Cover for the front end of a driverless vehicle, 60 a year. Datum: vehicle centre, on the floor.

- It closes round a 10 mm floor plate, 25 to 35 mm up: half-width 308.5, nose at 444.5 with a radius of 378.
- M4 threads in that plate's edge, 30 mm up: one on each flank 190 ahead, four on the bow at ±12° and ±36°. One more on each flank, 140 ahead and 62 up.
- A laser scanner, 338 ahead, looks out over the nose at 192 mm. A 2 mm cover lies on the shell's top.
- Wheels 200 x 50, axle 100 up at the centre, outer face at 310; they move ±5.5 mm.
- Scanner heads 76 across hang at 254 to each side, 38 ahead, down to 214 up.
- The rear cover starts 37 ahead.
- In the bow: camera 90 x 25 at 100 up, 16 mm buttons at ±36° and 126 up, 8 mm lamps at ±41.6° and 130 up.
- Knocks are taken by a bumper. The 3 mm lead of its contact edge comes in through the bow at -8° (toward -x), 44 up.

This is a large, thin, unloaded skin, and 60 a year don't pay for an injection mould. I vacuum form it from ABS, with walls of 3 mm, and rout the openings.

Forming asks for draft and soft corners, so the walls lean 2° and the edges have 8 mm radii. At the bottom the inside is 0.5 mm off the floor plate, and still 0.15 mm at the plate's upper edge.

The scanner decides the top. The nose is level at 184 mm, and with the 2 mm cover on it the beam at 192 still clears by 6 mm. Behind the scanner the top rises to 232 mm at the seam.

The wheel arch has a radius of 110 mm. That leaves 10 mm round the tyre, of which the wheel's travel takes 5.5. A rim round the arch stands 4 mm proud of the flank at its foot. A flat is trimmed there, up to 1.2 mm deep, so the rim's wall thins from 3 mm to 1.8 mm at the foot. Notches of 84 mm clear the hanging scanners.

The top is open inside a 62 mm border. The rear edge stops 39 mm ahead of the centre, for a 2 mm seam.

The part in build123d (millimetres):

```python
"""Front shell."""

import math
from types import SimpleNamespace as Sizes
from build123d import *

CLEAR = {3: 3.4, 4: 4.5, 5: 5.5, 6: 6.6, 8: 9, 10: 11, 12: 13.5}
HULL = Sizes(half=312, side=274, corner=(267, 339), nose=448, z0=25, top=232, wall=3, round=8, draft=2, seam=-38, seam_gap=2, opening=62)
FRONT_HULL = Sizes(nose_z=184, level=-290, facet_z=137, facet=24, crease=((-250, 176), (-100, 212)), end=HULL.seam - HULL.seam_gap / 2)  # its top is level so far back, under the scanner's beam
REAR_HULL = Sizes(nose_z=HULL.top, level=None, facet_z=181, facet=24, crease=((-250, 218), (-100, 218)), end=-HULL.seam - HULL.seam_gap / 2)
FENDER = Sizes(r=130, proud=4, draft=1, flat=1.2, arch=110)  # flat: trimmed off its foot, for the shell to lie on
ARCH_DEPTH = 22
STOP = Sizes(angle=36, z=126, d=16, head=30, collar=44)
LAMP = Sizes(angle=41.6, z=130, d=8)
PORT = Sizes(w=90, h=25, z=100, deep=25, face=2, play=1, bolt=45, window=(84, 19), contacts=[(-22, 0), (22, 0)], contact=(34, 15))  # depth camera in front, charging contacts behind
BUMPER = Sizes(end=140, rail_t=2, rail_top=53, z0=24, z1=50, deep=12, round=5, bolt_z=30, bolt_y=190, bolt_angles=(-36, -12, 12, 36))
EDGE_LEAD = Sizes(angle=-8, z=44, d=6)  # the contact edge's lead goes in through rail and shell
FLANK_BOLT = Sizes(y=140, z=62, d=4, l=10)
WHEEL = Sizes(d=200, rim=170, w=50, x=260, web=(15, 25), well=152, bolt=8, pcd=52, pilot=30, cap_t=3, cap_seat=5, cap_boss=(80, 1.5))
SENSOR_BRACKET = Sizes(t=3, w=100, foot=-374, shelf=-290, top=125, bolt_x=34, bolt_y=-392, driver_hole=10, lead_hole=(28, 14))
SCANNER = Sizes(y=-338, w=84, body=40, hood=76, h=95, bolt=34, beam=67)  # one at each end, its beam under the 200 of a lying person (ISO 3691-4)
FLANK_SCANNER = Sizes(x=254, y=HULL.seam, column=50, hole=80, notch=84, bay=110, field=82)  # one hangs over each wheel, and looks out between shell and cabinet
SCAN_SLOT = (480, 20)  # in the rear shell
BEAM_Z = SENSOR_BRACKET.top + SCANNER.beam
AXLE_Z = WHEEL.d / 2
BOW_SAG = HULL.nose - HULL.corner[1]
BOW_R = (HULL.corner[0] ** 2 + BOW_SAG**2) / (2 * BOW_SAG)
BOW_Y = BOW_R - HULL.nose
DOWN = (Align.CENTER, Align.CENTER, Align.MAX)
CENTRE = [(0, 0)]
sin, cos, tan = (lambda a: math.sin(math.radians(a))), (lambda a: math.cos(math.radians(a))), (lambda a: math.tan(math.radians(a)))


def facing_up(z):
    return Plane.XY.offset(z)


def facing_down(z):
    """Keeps x, and turns y round."""
    return Plane((0, 0, z), (1, 0, 0), (0, 0, -1))


def flipped(spots):
    return [(x, -y) for x, y in spots]


def outline(points, plane=Plane.XY):
    """A polygon. A third number chamfers that corner, or rounds it if negative."""
    area = sum(a[0] * b[1] - a[1] * b[0] for a, b in zip(points, points[1:] + points[:1]))
    with BuildSketch(plane) as sketch:
        Polygon(*[p[:2] for p in (points if area > 0 else points[::-1])], align=None)
        for x, y, *edge in points:
            if edge and edge[0]:
                corner = sketch.vertices().sort_by_distance((x, y, 0))[0]
                chamfer(corner, edge[0]) if edge[0] > 0 else fillet(corner, -edge[0])
    return sketch.sketch


def inset(points, by):
    """An anticlockwise path, moved to its left; rounded corners stay concentric."""
    ways = [(Vector(*b[:2]) - Vector(*a[:2])).normalized() for a, b in zip(points, points[1:])]
    lefts = [Vector(-w.Y, w.X) for w in ways]
    moved = []
    for k, (x, y, *edge) in enumerate(points):
        a, b = lefts[max(k - 1, 0)], lefts[min(k, len(lefts) - 1)]
        shift = (a + b) * (by / (1 + a.dot(b)))
        moved.append((x + shift.X, y + shift.Y, *[min(e + by, -0.5) for e in edge]))
    return moved


def drill(plane, spots, d, depth):
    with Locations(*[plane.location * Pos(*spot) for spot in spots]):
        Cylinder(d / 2, depth, align=DOWN, mode=Mode.SUBTRACT)


FLANK_SCANNERS = [(side * FLANK_SCANNER.x, FLANK_SCANNER.y) for side in (-1, 1)]


def hull_plan(by, z=HULL.z0):
    """The shell's outline at height z, moved in by so much: the front half, from the left side to the right."""
    by += (z - HULL.z0) * tan(HULL.draft)
    (x, y), angle = HULL.corner, math.degrees(math.asin(HULL.corner[0] / BOW_R)) - 2
    touch = (BOW_R * sin(angle), BOW_Y - BOW_R * cos(angle))
    slope = (y - HULL.side) / (HULL.half - x)
    corner_x = (touch[1] - touch[0] * tan(angle) + y + slope * x) / (slope - tan(angle))  # where the bow's tangent meets the bevel
    corner_y = touch[1] + (corner_x - touch[0]) * tan(angle)
    r = HULL.round
    path = [(-HULL.half, 0), (-HULL.half, -HULL.side, -r), (-corner_x, corner_y, -r), (0, BOW_Y - BOW_R / cos(angle), -BOW_R), (corner_x, corner_y, -r), (HULL.half, -HULL.side, -r), (HULL.half, 0)]
    return inset(path, by)


def hull_outline(by, r):
    """The whole outline, with corners of radius r."""
    half = [(x, y, e if e < -100 else -r) for x, y, e in hull_plan(by)[1:-1]]
    return outline(half + [(-x, -y, e) for x, y, e in half])


BOW = Location((0, BOW_Y + BOW_R / cos(HULL.draft) - BOW_R, HULL.z0), (-HULL.draft, 0, 0))  # the bow is a cylinder that leans back by the draft


def bow_plane(angle, z, out=0):
    """On the shell's bow, facing out: x along it, y up."""
    r = BOW_R + out
    return Plane(BOW * Plane((r * sin(angle), -r * cos(angle), z - HULL.z0 - r * cos(angle) * tan(HULL.draft)), (cos(angle), sin(angle), 0), (sin(angle), -cos(angle), 0)).location)


EDGE_LEAD_PLANE = bow_plane(EDGE_LEAD.angle, EDGE_LEAD.z)
RAMP = math.degrees(math.atan((HULL.top - FRONT_HULL.nose_z) / (HULL.seam - FRONT_HULL.level)))  # from the level top of the nose up to the seam


def over_hull(end, by):
    """From the side, what lies over the top, moved down by so much."""
    far, high = HULL.nose + 50, 1000
    top = [(-far, end.nose_z), (end.level, end.nose_z), (far, end.nose_z + (far - end.level) * tan(RAMP))] if end.level else [(-far, end.nose_z), (far, end.nose_z)]
    return outline(inset(top, -by) + [(far, high), (-far, high)], Plane.YZ)


def hull_faces(end, side):
    """The flat faces of one side, facing out: flank, bevelled corner, its facet, and the shoulder."""
    lean, (x, y) = tan(HULL.draft), HULL.corner
    corner = Vector(side * (y - HULL.side), x - HULL.half).normalized()
    at = lambda z: Vector(side * HULL.half, -HULL.side, z) - corner * (z - HULL.z0) * lean
    a, b = (Vector(side * (HULL.half - (z - HULL.z0) * lean), along, z) for along, z in end.crease)
    return [Plane((side * HULL.half, 0, HULL.z0), z_dir=(side, 0, lean)), Plane(at(HULL.z0), z_dir=corner + Vector(0, 0, lean)),
            Plane(at(end.facet_z), z_dir=corner + Vector(0, 0, tan(end.facet))), Plane(a, z_dir=(b - a).cross(Vector(-side, 0, 0.8)) * side)]


def fender_face(side):
    return Plane((side * (HULL.half + FENDER.proud), 0, AXLE_Z), (0, 1, 0), (side, 0, 0))


def hull_body(end, wall=0):
    """One end of the vehicle as a solid with rounded edges, longer and deeper than its shell; with wall, the room in it."""
    r, low = HULL.round, HULL.z0 - 20
    with BuildPart() as core:
        with Locations(BOW * Rot(0, 0, 90)):
            Cylinder(BOW_R - r, 700)
        for face in [*hull_faces(end, -1), *hull_faces(end, 1), facing_down(low - r), Plane.XZ.offset(-70).reverse()]:
            split(bisect_by=face.offset(-r), keep=Keep.BOTTOM)
        extrude(over_hull(end, r), BOW_R, both=True, mode=Mode.SUBTRACT)
        offset(amount=r - wall, kind=Kind.ARC)
    with BuildPart() as fender:
        f = FENDER.r - r
        with BuildSketch(Plane.YZ):
            with Locations((0, AXLE_Z)):
                Circle(f)
            Polygon((-f * cos(4), AXLE_Z + f * sin(4)), (-f * cos(4) - (AXLE_Z + f * sin(4) - low) * tan(4), low), (f * cos(4) + (AXLE_Z + f * sin(4) - low) * tan(4), low), (f * cos(4), AXLE_Z + f * sin(4)), align=None)
        extrude(amount=400, both=True)
        split(bisect_by=facing_down(low + 1), keep=Keep.BOTTOM)
        for side in (-1, 1):
            split(bisect_by=Plane((side * (HULL.half + FENDER.proud + FENDER.flat), 0, HULL.z0), z_dir=(side, 0, tan(FENDER.draft))).offset(-r), keep=Keep.BOTTOM)
        offset(amount=r - wall, kind=Kind.ARC)
    return core.part + fender.part


PORT_PLANE = Plane.XZ.offset(HULL.nose + 10)


def bumper_bolt_planes():
    z = BUMPER.bolt_z
    sides = [Plane((side * HULL.half, -BUMPER.bolt_y, z), (0, side, 0), (side, 0, 0)) for side in (-1, 1)]
    return sides + [Plane((BOW_R * sin(a), BOW_Y - BOW_R * cos(a), z), (cos(a), sin(a), 0), (sin(a), -cos(a), 0)) for a in BUMPER.bolt_angles]


def flank_bolt_plane(side):
    lean = tan(HULL.draft)
    return Plane((side * (HULL.half - (FLANK_BOLT.z - HULL.z0) * lean), -FLANK_BOLT.y, FLANK_BOLT.z), (0, side, 0), (side, 0, lean))


def scanner_notches(end):
    """Half of each lies in this shell."""
    return FLANK_SCANNERS if end is FRONT_HULL else flipped(FLANK_SCANNERS)


def fascia_holes():
    """Angle on the bow, height and diameter."""
    return [(side * angle, z, d + 0.2) for side in (-1, 1) for angle, z, d in ((STOP.angle, STOP.z, STOP.d), (LAMP.angle, LAMP.z, LAMP.d))]


def port_outline(plane):
    with BuildSketch(plane) as sketch:
        with Locations((0, PORT.z)):
            SlotOverall(PORT.w + 2 * PORT.play, PORT.h + 2 * PORT.play)
    return sketch.sketch


end = FRONT_HULL

with BuildPart() as skin:
    add(hull_body(end))
    add(hull_body(end, HULL.wall), mode=Mode.SUBTRACT)
    split(bisect_by=facing_up(HULL.z0), keep=Keep.TOP)
    split(bisect_by=Plane.XZ.offset(-end.end), keep=Keep.TOP)
    extrude(hull_outline(HULL.opening, 20), 2 * HULL.top, mode=Mode.SUBTRACT)
    drill(facing_up(HULL.top), scanner_notches(end), FLANK_SCANNER.notch, ARCH_DEPTH)
    for side in (-1, 1):
        split(bisect_by=fender_face(side), keep=Keep.BOTTOM)
        drill(fender_face(side), CENTRE, 2 * FENDER.arch, ARCH_DEPTH)
    extrude(port_outline(PORT_PLANE), -40, mode=Mode.SUBTRACT)
    for plane in bumper_bolt_planes() + [flank_bolt_plane(side) for side in (-1, 1)]:
        drill(plane.offset(1), CENTRE, CLEAR[4], 8)
    drill(EDGE_LEAD_PLANE.offset(4), CENTRE, EDGE_LEAD.d, 10)
    if end is REAR_HULL:
        with BuildSketch(PORT_PLANE):
            with Locations((0, BEAM_Z)):
                SlotOverall(*SCAN_SLOT)
        extrude(amount=-115, mode=Mode.SUBTRACT)
    for angle, z, d in fascia_holes() if end is FRONT_HULL else []:
        drill(bow_plane(angle, z, 1), CENTRE, d, 8)

result = skin.part
```
